Sixty a year: the robot's nose cover, which also holds its forward sensors. x runs rearward from the drive axle, z up from the ground, y from the middle.

Above, a ring's underside at z 481 has M4 threads at x -251, y 0 and ±110. Below, a shelf's top at z 223.5 has 4.5 mm holes at x -209, y ±125. The side panels, outer faces at y ±260, end at x -159 down to z 287, slant to x -147 at z 255, then drop to the shelf. A bumper rail's back is at x -243, z 212 to 232; from y ±137 outward it bends rearward by 49 degrees at a radius of 125. Stay behind x -262.

A depth camera with a face of 103.4 x 33.4 looks ahead at z 352; its ears have holes at y ±62. Two ultrasonic sensors, 12 mm barrels, look level at y ±125, z 271, in wedge washers for a face that leans like the side panels' slant. The sensors weigh 0.14 kg. Dusty halls.

The load is only 0.14 kg, so 2 mm 5052-H32 is ample. Folding it from one laser-cut blank needs no tool at 60 a year.

The middle face stands at x -242, 330 mm wide, and two side faces run back to the side panels. All three lean in by 12 mm between z 287 and 255, as the side panels do, then drop straight. The foot is then at x -230, 13 mm behind the bumper rail instead of 1. At the middle face's ends, where the rail bends rearward, 9.5 mm are left; without the lean the foot would cut 2 mm into the rail there. Below the crease the three faces are separate tongues with 0.4 mm seams, because a sheet can't bend both ways at one corner.

The top flange turns outward by 16 mm, since its threads lie 9 mm ahead of the face. The bottom flange turns inward by 32 mm and carries pressed-in M4 nuts, screwed from under the shelf.

The camera window is 104 × 34. A level 12 mm barrel through a face leaning 20.6 degrees needs 13.6 mm of height, so the sensor slots are 14.2 × 12.3.

CAD program (build123d, mm):

```python
"""Front panel."""

import math
from functools import cache
from build123d import *

SKIN, SKIN_R = 2, 2  # panels: sheet and inside bend radius
SEAM = 0.4  # between neighbouring facets and panels
BODY_Y = 260
BODY_TOP = 481
NOSE_X, NOSE_Y, NOSE_CORNER_X = -242, 165, -159
NOSE_CREASE_Z, NOSE_TUCK_Z, NOSE_TUCK = 287, 255, 12
TAIL_X = 625
HEM = 32
NOSE_EAVE = 16
EYE_Z, EYE_W, EYE_H = 352, 104, 34  # window of the depth camera
SONAR_Y, SONAR_REAR_Z, SONAR_D = 125, 400, 12  # ultrasonic sensors; SONAR_REAR_Z is for a pair in the robot's tail, not on this panel
BUMPER_Z = 222
BUMPER_T = 3
CLEAR = {2: 2.4, 2.5: 2.9, 3: 3.4, 4: 4.5, 5: 5.5, 6: 6.6, 8: 9}  # clearance holes
CLINCH = {4: (5.4, 7.9, 2), 6: (8.7, 11, 4)}  # shank, body, height
CUT = Mode.SUBTRACT


def both_sides(points):
    """An outline from its half with y < 0."""
    return [*points, *((p[0], -p[1], *p[2:]) for p in reversed(points))]


def frame(origin, z, x=None):
    return Plane(origin, x_dir=x, z_dir=z).location


def rounded(w, h, r, at=(0, 0), plane=Plane.XY):
    with BuildSketch(plane) as sketch:
        with Locations(at):
            RectangleRounded(w, h, r)
    return sketch.sketch


def disc(d, z0, z1, places=((0, 0),), mode=Mode.ADD, on=Location()):
    with Locations(*(on * Pos(*p, (z0 + z1) / 2) for p in places)):
        Cylinder(d / 2, abs(z1 - z0), mode=mode)


def holes(d, z0, z1, places=((0, 0),), on=Location()):
    disc(d, z0, z1, places, CUT, on)


def sides_of(facet):
    return list(zip(facet, [*facet[1:], facet[0]]))


def normal_of(facet):
    return sum((a.cross(b) for a, b in sides_of(facet)), Vector()).normalized()


def common_side(one, other):
    for i, (a, b) in enumerate(sides_of(one)):
        way = (b - a).normalized()
        for k, ends in enumerate(sides_of(other)):
            low, high = sorted((p - a).dot(way) for p in ends)
            if all((p - a).cross(way).length < 0.01 for p in ends) and min(high, (b - a).length) - max(low, 0) > 1:
                return i, k, way.dot(ends[1] - ends[0]) > 0


def set_back(facet, amounts):
    """The facet with each side moved in by its amount."""
    normal, ways = normal_of(facet), [(b - a).normalized() for a, b in sides_of(facet)]
    starts = [p + normal.cross(way) * amount for p, way, amount in zip(facet, ways, amounts)]
    return [starts[k] + ways[k] * ((starts[k - 1] - starts[k]).cross(ways[k - 1]).dot(normal) / ways[k].cross(ways[k - 1]).dot(normal)) for k in range(len(facet))]


def folded(facets, t, r, behind):
    """Sheet metal from the facets of one face. Each is bent from the first facet that it shares a side with,
    and stands a seam away from the others; the metal lies toward the point behind the first."""
    facets = [[Vector(p) for p in facet] for facet in facets]
    if normal_of(facets[0]).dot(Vector(behind) - facets[0][0]) > 0:
        facets[0].reverse()
    amounts, bends = [[0] * len(facet) for facet in facets], []
    for k, child in enumerate(facets):
        for count, i in enumerate(i for i in range(k) if common_side(facets[i], child)):
            if count == 0 and common_side(facets[i], child)[2]:
                child.reverse()
            mine, its, _ = common_side(facets[i], child)
            a, b = sides_of(facets[i])[mine]
            n1, n2 = normal_of(facets[i]), normal_of(child)
            angle, convex = n1.get_angle(n2), (b - a).cross(n1).dot(n2) > 0
            half = math.tan(math.radians(angle / 2))
            amounts[i][mine] = amounts[k][its] = t * convex * half + (SEAM / 2 if count else r * half)
            if count == 0:
                bends.append((i, mine, k, its, angle, convex))
    flats = [set_back(facet, amount) for facet, amount in zip(facets, amounts)]
    parts = [Solid.extrude(Face(Wire.make_polygon(flat)), normal_of(flat) * -t) for flat in flats]
    for i, mine, k, its, angle, convex in bends:
        (a, b), (c, d), n = sides_of(flats[i])[mine], sides_of(flats[k])[its], normal_of(flats[i])
        way = (b - a).normalized()
        start, end = a + way * max(0, (d - a).dot(way)), a + way * min((b - a).length, (c - a).dot(way))
        axis = Axis(start + n * (-r - t if convex else r), n.cross(normal_of(flats[k])))
        parts.append(Solid.revolve(Face(Wire.make_polygon([start, end, end - n * t, start - n * t])), angle, axis))
    return parts[0].fuse(*parts[1:]).solid()


def band(lower, upper):
    """The facets between two rows of points, the middle one first."""
    quads = [[a, b, d, c] for a, b, c, d in zip(lower, lower[1:], upper, upper[1:])]
    return sorted(quads, key=lambda quad: abs(sum(p[1] for p in quad)))


def flange(a, b, reach, short):
    """A facet that stands out by the vector reach from the side a-b, less short at each end."""
    way = (Vector(b) - Vector(a)).normalized() * short
    return [Vector(a) + way, Vector(b) - way, Vector(b) - way + Vector(reach), Vector(a) + way + Vector(reach)]


INNER_Y = BODY_Y - SKIN - SEAM
NOSE_FOOT_Z = BUMPER_Z + BUMPER_T / 2
HEM_IN = HEM - 11  # screw line of the hidden flanges
HEM_Z = BODY_TOP - SKIN  # underside of the top flanges, which are screwed up into the frame's ring
NOSE_SCREWS = [(NOSE_X - NOSE_EAVE + 7, y) for y in (-110, 0, 110)]
NOSE_FOOT_SCREWS = [(NOSE_X + NOSE_TUCK + HEM_IN, y) for y in (-125, 125)]
NOSE_TILT = math.degrees(math.atan2(NOSE_TUCK, NOSE_CREASE_Z - NOSE_TUCK_Z))
SONAR_WEDGE_T = 4.5
SONAR_GRIP = 2 * SONAR_WEDGE_T + SKIN / math.cos(math.radians(NOSE_TILT))
SONARS = [frame((NOSE_X + NOSE_TUCK / 2 - SONAR_WEDGE_T, y, (NOSE_CREASE_Z + NOSE_TUCK_Z) / 2), (-1, 0, 0), (0, 1, 0)) for y in (-SONAR_Y, SONAR_Y)]
SONARS += [frame((TAIL_X, y, SONAR_REAR_Z), (1, 0, 0), (0, 1, 0)) for y in (-SONAR_Y, SONAR_Y)]
NOSE_FACE = frame((NOSE_X, 0, EYE_Z), (-1, 0, 0), (0, -1, 0))
EYE_STUDS = [(side * (EYE_W / 2 + 10), 0) for side in (-1, 1)]


def end_row(x, y, corner_x, z, shift=0):
    """A level line round the nose or the tail, from one side panel to the other."""
    corner_x = x + (corner_x - x) * (INNER_Y - y) / (BODY_Y - y)
    return both_sides([(corner_x + shift, -INNER_Y, z), (x + shift, -y, z)])


@cache
def make_front_panel():
    top, crease, tuck, foot = (end_row(NOSE_X, NOSE_Y, NOSE_CORNER_X, z, shift) for z, shift in ((HEM_Z, 0), (NOSE_CREASE_Z, 0), (NOSE_TUCK_Z, NOSE_TUCK), (NOSE_FOOT_Z, NOSE_TUCK)))
    facets = [*band(crease, top), *band(tuck, crease), *band(foot, tuck), flange(*top[1:3], (-NOSE_EAVE, 0, 0), 25), flange(*foot[1:3], (HEM, 0, 0), 8)]
    with BuildPart() as panel:
        add(folded(facets, SKIN, SKIN_R, (0, 0, 400)))
        extrude(rounded(EYE_W, EYE_H, 6, (0, EYE_Z), Plane.YZ.offset(NOSE_X)), SKIN, mode=CUT)
        holes(3, -SKIN, 0, EYE_STUDS, NOSE_FACE)
        holes(CLEAR[4], HEM_Z, BODY_TOP, NOSE_SCREWS)
        holes(CLINCH[4][0], NOSE_FOOT_Z, NOSE_FOOT_Z + SKIN, NOSE_FOOT_SCREWS)
        for at in SONARS[:2]:
            with BuildSketch(Plane(at * Pos(0, 0, -SONAR_GRIP / 2) * Rot(-NOSE_TILT, 0, 0))):
                SlotOverall(SONAR_D + 2.2, SONAR_D + 0.3, rotation=90)
            extrude(amount=SKIN, both=True, mode=CUT)
    return panel.part


result = make_front_panel()
```
